A processor on the underside of a small drone's main board gives off 2.2 W and must be cooled in flight, in air of up to 40 °C. Heights count down from the board's underside; x is right, y forward.

- Processor: 12 x 12 mm, 1.2 high, centred at (0, 9).
- A soft pad lies on it, 1.25 mm thick when free, and works at 0.9.
- The board has four 1.9 mm holes at (±13.3, 24) and (±13.3, -6), with pilots for 1.6 mm screws in posts above.
- Flat cables pass 1.5 mm below the board, in from its front edge, within x ±6.
- Air flows from front to back.
- Room: x ±16.5, y -11 to 30, 6.2 mm down.

50,000 a year.

The air runs one way and the room is only 6.2 mm high, so one constant section along y does the job. I extrude it in 6063-T6, which conducts well and takes thin fins, and saw it to 38 mm. Only the four holes need drilling. Black anodising helps it radiate.

The section is a shallow trough. Flanges 1 mm thick bear on the board at the holes. Between them the web drops to 2.1 mm: 1.2 for the processor and 0.9 for the squeezed pad. The flanges therefore set the squeeze, however tight the screws are, and the cables pass above the web.

Eight fins, 1 mm thick and 2.7 high, reach 5.8 mm down. The gaps between them are 2 mm. They bring the surface to about 30 cm². At an assumed 30 W/m²K in flight, that is 2.2 / (30 x 0.003) = 24 K above the air, still to be tested.

The model, in FreeCAD:

```python
"""Heat sink."""

import FreeCAD as App
import Part
from FreeCAD import Vector

SIDES = (1, -1)  # right, left
BOARD_HOLE = 1.9
MAIN_HOLES = [(13.3, 24), (13.3, -6), (13.3, -30)]
CHIP = (12, 12, 1.2)
PAD_THICK = 0.9
SINK_Y, SINK_HALF, SINK_WEB, SINK_THICK, SINK_FINS, SINK_FIN_HIGH = (-10, 28), 16, 11.2, 1.0, 8, 2.7


def both(points):
    """Points of the right side, each followed by its twin on the left."""
    return [(side * x, *rest) for x, *rest in points for side in SIDES]


def sink_section():
    """Across the sink, with z = 0 on the board: two flanges, a sunk web and the fins."""
    web = -CHIP[2] - PAD_THICK
    under, pitch = web - SINK_THICK, (2 * SINK_WEB - SINK_THICK) / (SINK_FINS - 1)
    fins = [(-SINK_WEB + k * pitch + dx, under - dz) for k in range(SINK_FINS) for dx, dz in ((0, 0), (0, SINK_FIN_HIGH), (SINK_THICK, SINK_FIN_HIGH), (SINK_THICK, 0))][1:-1]
    flange = [(SINK_WEB, -SINK_THICK), (SINK_HALF, -SINK_THICK), (SINK_HALF, 0), (SINK_WEB - SINK_THICK, 0), (SINK_WEB - SINK_THICK, web)]
    return [*fins, *flange, *((-x, z) for x, z in reversed(flange))]


points = [Vector(x, SINK_Y[0], z) for x, z in sink_section()]
section = Part.Face(Part.makePolygon(points + points[:1]))
sink = section.extrude(Vector(0, SINK_Y[1] - SINK_Y[0], 0))
for x, y in both(MAIN_HOLES[:2]):
    sink = sink.cut(Part.makeCylinder(BOARD_HOLE / 2, 4 * SINK_THICK, Vector(x, y, -2 * SINK_THICK)))

result = sink
Part.show(result)
```
